A small powered saw has a crank that overhangs its two bearings. The gear housing is printed nylon, and something must hold the bearings true in it.

Distances run along the crank's axis from the plane in which the blade pulls.

- Bearings: flanged, 4 x 11 x 4 mm, flange 12.5 x 1 mm. Their outer faces are fixed by the crank's shoulder at 8.8 mm and its clip at 17 mm.
- The crank's counterweight, 31 mm across, turns up to 8.5 mm.
- Housing: a milled bore of 26 mm with its floor at 16 mm. In the middle of the floor, a recess of 13 mm down to 17.3 mm takes the far bearing's flange, and a 9 mm hole beyond it the crank's end. Three holes for M3 countersunk screws pass through that floor on a 20 mm circle, and the screws reach in to 11 mm.
- Load: 40 N across the axis at 0 mm, up to 50 times a second.
- Grease and warmth inside.
- Three a year.

The bearings' middles are at 10.8 and 15 mm, only 4.2 mm apart. The pull of 40 N overhangs them, so the nearer one carries 40 x 15 / 4.2 = 143 N. On so short a base a small error between two seats would tilt the crank, and warm nylon would creep under a press fit.

So both bearings share one reamed bore in a ring turned from 6061-T6. The bore is 10.99 mm, a light press. The ring is 6.2 mm long, from 9.8 to 16 mm, so the flanges lie on its end faces and the bearings keep 0.2 mm between them. It also stays clear of the counterweight.

Outside it measures 25.95 mm and slips into the housing's bore. Three M3 threads on the 20 mm circle pull it onto the floor, each with 5 mm of screw. They leave 3 mm of metal to the bearings' bore.

The model, in build123d:

```python
"""Crank carrier. Both crank bearings stand in its one reamed bore, their flanges on its faces."""

import math
from build123d import *

M3 = 3
RUN = 0.05
BEARING_PRESS = 0.01                                # N7
CRANK_BEARINGS = (8.8, 17)
CRANK_BEARING = (4, 11, 4, 6, 12.5, 1)              # F694
CARRIER_D, CARRIER_SCREWS_R = 26, 10


def sin(degrees):
    return math.sin(math.radians(degrees))


def cos(degrees):
    return math.cos(math.radians(degrees))


def rods(points, way, d, length, mode=Mode.ADD):
    """Cylinders that start at the points and run along way."""
    with Locations(*[Plane(p, z_dir=way) for p in points]):
        Cylinder(d / 2, length, align=(Align.CENTER, Align.CENTER, Align.MIN), mode=mode)


def holes(points, way, d, depth):
    rods(points, way, d, depth, Mode.SUBTRACT)


def outline(points, corner=0):
    """A face from its corners; a third number is that corner's own radius."""
    face = Face(Wire.make_polygon([p[:2] for p in points]))
    face = face if face.normal_at().Z > 0 else Face(Wire.make_polygon([p[:2] for p in points[::-1]]))
    for p in points:
        if radius := p[2] if len(p) > 2 else corner:
            face = face.fillet_2d(radius, [min(face.vertices(), key=lambda v: math.hypot(v.X - p[0], v.Y - p[1]))])
    return face


def turn(profile, mode=Mode.ADD):
    """Revolves (radius, z) corners about z."""
    revolve(Plane.XZ * outline(profile), Axis.Z, mode=mode)


def ring(bore, d, z0, z1, edge=0.2):
    """The profile of a ring with broken edges."""
    a, b = bore / 2, d / 2
    return [(a + edge, z0), (b - edge, z0), (b, z0 + edge), (b, z1 - edge), (b - edge, z1), (a + edge, z1), (a, z1 - edge), (a, z0 + edge)]


Z = Vector(0, 0, 1)
CARRIER_Z = (CRANK_BEARINGS[0] + CRANK_BEARING[5], CRANK_BEARINGS[1] - CRANK_BEARING[5])
CARRIER_SCREWS = [(CARRIER_SCREWS_R * sin(a), CARRIER_SCREWS_R * cos(a)) for a in (0, 120, 240)]        # x points up in the saw, y away from the blade
CRANK_CARRIER = ring(CRANK_BEARING[1] - BEARING_PRESS, CARRIER_D - RUN, *CARRIER_Z, 0.3)

with BuildPart() as carrier:
    turn(CRANK_CARRIER)
    holes([(x, y, CARRIER_Z[0]) for x, y in CARRIER_SCREWS], Z, M3, CARRIER_Z[1] - CARRIER_Z[0])

result = carrier.part
```
